- Carries the upright spindle of a robot's spray head, and seals it where it leaves the hull.
- Datum: the underside of the deck, 1.5 mm sheet with a 35.5 mm hole. Depths are downward from it.
- Under the sheet lies a 6 mm stiffening plate with a 44 mm hole, faced from below to 5.5 mm within a 62.4 mm circle round it. Four M4 screws come down through both on a 54 mm circle.
- Two bearings 20 × 32 × 7, at depths 7.5 to 14.5 and 19.5 to 26.5.
- Lip seal 25 × 32 × 4. No water may stand on it.
- An angle encoder hangs at depth 26.5, on two M3 screws on a 38 mm circle.
- Below the plate, stop pins leave a radius of 31.5 mm free.
- Load: a 1.4 kg head and 5 N of recoil, 40 mm above the deck's top.
- Hosed from above; 200 a year.

Water decides the top end. A neck 35 mm across rises through the deck's hole and ends flush with its outer face, so the seal sits level with the deck and no puddle forms. Round the neck, a groove 3 wide and 2 deep holds a 2.5 mm O-ring, which the sheet squeezes by 0.5 mm.

The bearings see little: (14 + 5) N × 64.5 mm, measured from the lower one, over their spacing of 12 mm is about 100 N on the upper. Aluminium is enough, turned from both ends and anodised black with the seats masked. A 29 mm land between the bearings gives each outer ring a shoulder. The seal shares the upper bearing's bore, so both are cut in one pass.

The flange is 62 mm across, which clears the stop pins by 0.5 mm and the edge of the plate's facing by 0.2 mm. Its 9 mm thickness takes the M4 threads. The 44 mm body leaves 6 mm of wall, in which the encoder's M3 threads fit.

The part in OpenSCAD (millimetres):

```openscad
// Pan housing. z points up from its foot, at depth 26.5; the deck's underside is at z = 26.5.

$fn = 180;
eps = 0.01;

EDGE = 0.5;  // lead-in chamfers
SHELL_T = 1.5;
DECK_SEAT = 5.5;
PAN_BEARING = [20, 32, 7];
PAN_BODY_D = 44;
PAN_FLANGE_D = 62;
PAN_FLANGE_T = 9;
PAN_HOUSING_L = 26.5;
PAN_PCD = 54;
PAN_LAND = 29;
PAN_SPACER_L = 5;
PAN_NECK = 35;  // it holds the lip seal flush with the deck, so that no water stands on it
PAN_GROOVE_W = 3;
PAN_GROOVE_DEPTH = 2;
ENCODER_PCD = 38;
ENCODER_TAP = 8;

function xy(c) = [c[0], c[1]];

function toward(a, b, length) =
    xy(a) + (xy(b) - xy(a)) * length / norm(xy(b) - xy(a));

// The corners [r, z] of a turned section; a third number breaks that corner.
function chamfered(corners) =
    let (n = len(corners))
    [for (k = [0 : n - 1])
        let (corner = corners[k])
        each len(corner) > 2
            ? [for (j = [k + n - 1, k + 1]) toward(corner, corners[j % n], corner[2])]
            : [corner]];

module bolt_circle(d, count = 4, first = 45) {
    for (k = [0 : count - 1])
        rotate([0, 0, first + k * 360 / count])
            translate([d / 2, 0, 0])
                children();
}

PAN_SEAT_R = (PAN_BEARING[1] - 0.01) / 2;
PAN_FLANGE_Z = PAN_HOUSING_L - DECK_SEAT - PAN_FLANGE_T;
PAN_HOUSING_SECTION = [
    [PAN_SEAT_R, 0, EDGE],
    [PAN_BODY_D / 2, 0, EDGE],
    [PAN_BODY_D / 2, PAN_FLANGE_Z],
    [PAN_FLANGE_D / 2, PAN_FLANGE_Z, EDGE],
    [PAN_FLANGE_D / 2, PAN_FLANGE_Z + PAN_FLANGE_T, EDGE],
    [PAN_BODY_D / 2 - 0.1, PAN_FLANGE_Z + PAN_FLANGE_T],
    [PAN_BODY_D / 2 - 0.1, PAN_HOUSING_L, EDGE],
    // groove around the neck
    [PAN_NECK / 2 + PAN_GROOVE_W, PAN_HOUSING_L],
    [PAN_NECK / 2 + PAN_GROOVE_W, PAN_HOUSING_L - PAN_GROOVE_DEPTH],
    [PAN_NECK / 2, PAN_HOUSING_L - PAN_GROOVE_DEPTH],
    [PAN_NECK / 2, PAN_HOUSING_L + SHELL_T, 0.3],
    [PAN_SEAT_R, PAN_HOUSING_L + SHELL_T, EDGE],
    [PAN_SEAT_R, PAN_BEARING[2] + PAN_SPACER_L],
    [PAN_LAND / 2, PAN_BEARING[2] + PAN_SPACER_L],
    [PAN_LAND / 2, PAN_BEARING[2]],
    [PAN_SEAT_R, PAN_BEARING[2]]
];

module housing() {
    difference() {
        rotate_extrude()
            polygon(chamfered(PAN_HOUSING_SECTION));

        // flange screws
        bolt_circle(PAN_PCD)
            translate([0, 0, PAN_FLANGE_Z - 1])
                cylinder(r = 2, h = PAN_FLANGE_T + 2);

        // encoder screws, tapped from the foot
        bolt_circle(ENCODER_PCD, 2, 0)
            translate([0, 0, -eps]) {
                cylinder(r = 1.5, h = ENCODER_TAP + eps);
                cylinder(r = 1.25, h = ENCODER_TAP + 1.5 + eps);
            }
    }
}

housing();
```
